A cover closes the dry belt case on a robot's wrist, and this gasket seals the joint against dust and water jets (IP65). Both milled rims follow one outline, arcs of 67 mm radius about (0, 0) and 54 mm about (255, 0) joined by tangents, and are 14 mm wide on the cover and 12 mm on the case; M5 screws pass through at (−52.8, ±30.5), (4, ±60.8), (95, ±56.2), (190, ±51.4) and (285.9, ±36.8) mm. The cover comes off whenever the belts are set, and 400 gaskets are needed a year.

Two flat, milled metal rims with a screw at least every 95 mm or so need only a thin, firm seal. I use oil-proof gasket paper 0.5 mm thick. Soft foam would let the screws pull the cover down unevenly.

The sheet is cut to the rims' outer outline, so nothing stands out to be torn. The ring is 13 mm wide, between the widths of the two rims, and covers the whole of the narrower one.

The ten holes are 5.5 mm, the normal clearance for M5. Their centres lie 6 mm inside the outline, which leaves about 3 mm of paper outside each hole and 4 mm inside. The paper is cut flat from the sheet without a mould, so a fresh one can go in each time the cover comes off.

The model, in OpenSCAD:

```openscad
// Belt cover gasket.

$fn = 180;

CLEAR_5 = 5.5;

function polar(r, angle, centre = [0, 0]) = centre + r * [cos(angle), sin(angle)];

A5_CROSS = 255;
BELT_CASE = [[0, 0, 67], [A5_CROSS, 0, 54]];  // x, y, r
RIM_W = 14;
COVER_SCREWS = [
    polar(61, 150),
    polar(61, 210),
    for (p = [[4, 60.8], [95, 56.2], [190, 51.4]], s = [-1, 1]) [p[0], s * p[1]],
    polar(48, 50, [A5_CROSS, 0]),
    polar(48, -50, [A5_CROSS, 0])
];
COVER_GASKET = 0.5;

// The outline round circles [x, y, r], drawn in by inset.
module outline(circles, inset = 0) {
    hull()
        for (c = circles)
            translate([c[0], c[1]])
                circle(r = c[2] - inset);
}

module gasket() {
    linear_extrude(height = COVER_GASKET)
        difference() {
            outline(BELT_CASE);
            outline(BELT_CASE, RIM_W - 1);
            for (p = COVER_SCREWS)
                translate(p)
                    circle(d = CLEAR_5);
        }
}

gasket();
```
